- Closes the outlet of a transformer's oil drain. A screw plug inside is the valve, and the cap is the second barrier and keeps dirt out.
- Datum: the outer face of the valve body's hexagon, 50 mm across flats. The body is nickel-plated brass.
- From there a 39.5 mm neck runs out 3 mm, then an M42 x 1.5 outside thread runs to the body's end at 26 mm. The end face is flat between 24 and 40 mm diameter.
- The plug's head, 21 mm across, stands out to 31 mm.
- A flat rubber ring, 48 x 38.5 x 2 mm, lies on the hexagon. Squeeze it 20% and no further, however hard the cap is tightened.
- A spanner must pass over the fitted cap to the hexagon.
- Pressure if the plug seeps: 30 kPa, at which the tank's relief valve opens, plus about 1 m of oil, so 40 kPa.
- Outdoors; the crew has a strap wrench.
- 300 a year.

The ring's squeeze must not depend on the fitter's arm, so the cap needs a hard stop. A shoulder 24.4 mm inside the rim lands on the body's end. With the end at 26 mm, the rim stops 1.6 mm from the hexagon, which is 20% off a 2 mm ring.

I turn it from C360 brass, which cuts cleanly and won't rust onto its thread, and nickel plate it like the body.

The M42 x 1.5 thread is 20 mm long. Behind it a 43 mm relief gives the threading tool room to run out before the shoulder. A 30 mm pocket beyond that clears the plug's head by 1.6 mm at its end.

The outside is a plain 48 mm round, 35 mm long, for a strap wrench. It covers the ring and stays inside the 50 mm hexagon.

Pressure decides nothing: 0.04 N/mm² on a 42 mm circle is about 55 N, and the end wall is 4 mm thick.

The model, in build123d:

```python
"""Drain cap. z = 0 is its rim, 1.6 mm out from the hexagon's outer face, and z runs outward.

DRAIN_BODY is measured from the hexagon's inner face, 13 mm behind the outer one.
"""

from build123d import *

G1 = 33.25
SEAL_GAP = 1.6
DRAIN_BODY = [(G1, -18, -4), (30, -4, 0), (56, 0, 13), (39.5, 13, 16), (42, 16, 39)]
DRAIN_CAP = [(48, 0, 35)]
DRAIN_CAP_CHAMFER = 3
DRAIN_CAP_AT = DRAIN_BODY[2][2] + SEAL_GAP
DRAIN_CAP_STOP = DRAIN_BODY[-1][2] - DRAIN_CAP_AT  # a shoulder in the cap seats on the body's end
DRAIN_CAP_BORE = [(42, 0, 20), (43, 20, DRAIN_CAP_STOP), (30, DRAIN_CAP_STOP, 31)]


def stepped(steps):
    """Half the section of a turned piece, or of its bore."""
    with BuildSketch(Plane.XZ) as section:
        for d, start, end in steps:
            with Locations((0, start)):
                Rectangle(d / 2, end - start, align=Align.MIN)
    return section.sketch


outside = DRAIN_CAP
bore = DRAIN_CAP_BORE
low = 0.5
high = DRAIN_CAP_CHAMFER

with BuildPart() as part:
    revolve(stepped(outside), Axis.Z)
    for end, size in ((0, low), (-1, high)):
        if size:
            chamfer(part.edges().group_by(Axis.Z)[end], size)
    if bore:
        revolve(stepped(bore), Axis.Z, mode=Mode.SUBTRACT)

result = part.part
```
